A robot head's pan drive has a frameless motor beneath a hollow 50:1 reducer. One piece must link the motor's rotor to the reducer's input and carry the encoder's ring. Depths count downward from the input's end face.

- Reducer input: 27 mm outside, 14 mm bore, M3 threads 4.5 mm deep on a 20.5 mm circle, six in all.
- Rotor: 26 mm bore, 12 mm long, from 6.5 to 18.5 mm deep; bonded.
- Encoder ring: 26 mm bore, 3 mm thick, from 27.5 to 30.5 mm; bonded.
- A tube of 12 mm outside, with leads in it, passes through the middle and turns at another speed.
- The motor's windings leave a 37.6 mm opening round the upper end.
- 2,500 rpm, about 0.5 N m peak, quick reversals.
- One per head, 60 a year.

Reversals decide the material. Through 50:1 the hub's inertia counts 2,500 times at the head, so I use 6061-T6 and not steel. All its working faces are round about one axis, so it is turned.

A 3 mm rim with a 27 mm recess fits over the reducer's input and centres the hub. The recess is bored with the part held on the rotor's seat, so the rotor runs true. The rim is 32 mm across and clears the windings by 2.8 mm.

Below it a 25.97 mm seat runs from a shoulder at 6.5 mm down to 31.5 mm. The shoulder sets the rotor's height, and the same seat takes the encoder ring, so both share one axis.

The 14 mm bore leaves 1 mm round the lead tube.

Three long M3 screws pass through the whole wall, which is only 6 mm thick. Their holes are 3.2 mm instead of the usual 3.4 mm, to keep just over 1 mm of metal outside them. Their 5.5 mm heads stand below the lower end and reach 26 mm across, which leaves no play in the 26 mm bores of the rotor and the encoder ring. So both are bonded on first, the hub goes up through the motor from below, and the screws go in last.

The part in FreeCAD (millimetres):

```python
"""Pan rotor hub."""

import math
import FreeCAD as App
import Part
from FreeCAD import Vector

LEAD_IN = 0.5  # chamfer at bores, spigots and shaft ends
PAN_IN_D, PAN_IN_Z, PAN_IN_PCD, PAN_BORE = 27, -32.5, 20.5, 14
PAN_MOTOR, PAN_STATOR_Z = (50, 35, 26, 18), -49  # frameless: outside, stator bore, rotor bore, slots
STACK = 8
ROTOR_OVER = 2
ROTOR_HUB_LEN = 31.5

UP = Vector(0, 0, 1)


def circle(pcd, count, z):
    return [Vector(pcd / 2 * math.cos(a), pcd / 2 * math.sin(a), z) for a in (math.radians(360 * k / count) for k in range(count))]


def turned(*outline):
    """Revolves an outline of (radius, z) about the z axis."""
    points = [Vector(r, 0, z) for r, z in outline]
    half = Part.Face(Part.makePolygon(points + points[:1]))
    return half.revolve(Vector(0, 0, 0), UP, 360)


seat, shoulder = PAN_MOTOR[2] / 2 - 0.015, PAN_STATOR_Z + STACK + ROTOR_OVER - PAN_IN_Z
hub = turned((PAN_BORE / 2, 0), (PAN_IN_D / 2, 0), (PAN_IN_D / 2, 2.5), (PAN_IN_D / 2 + LEAD_IN, 3), (16, 3), (16, shoulder), (seat, shoulder), (seat, LEAD_IN - ROTOR_HUB_LEN),
             (seat - LEAD_IN, -ROTOR_HUB_LEN), (PAN_BORE / 2, -ROTOR_HUB_LEN))
hub = hub.cut([Part.makeCylinder(3.2 / 2, ROTOR_HUB_LEN + 2, p, UP) for p in circle(PAN_IN_PCD, 3, -ROTOR_HUB_LEN - 1)])

result = hub
Part.show(result)
```
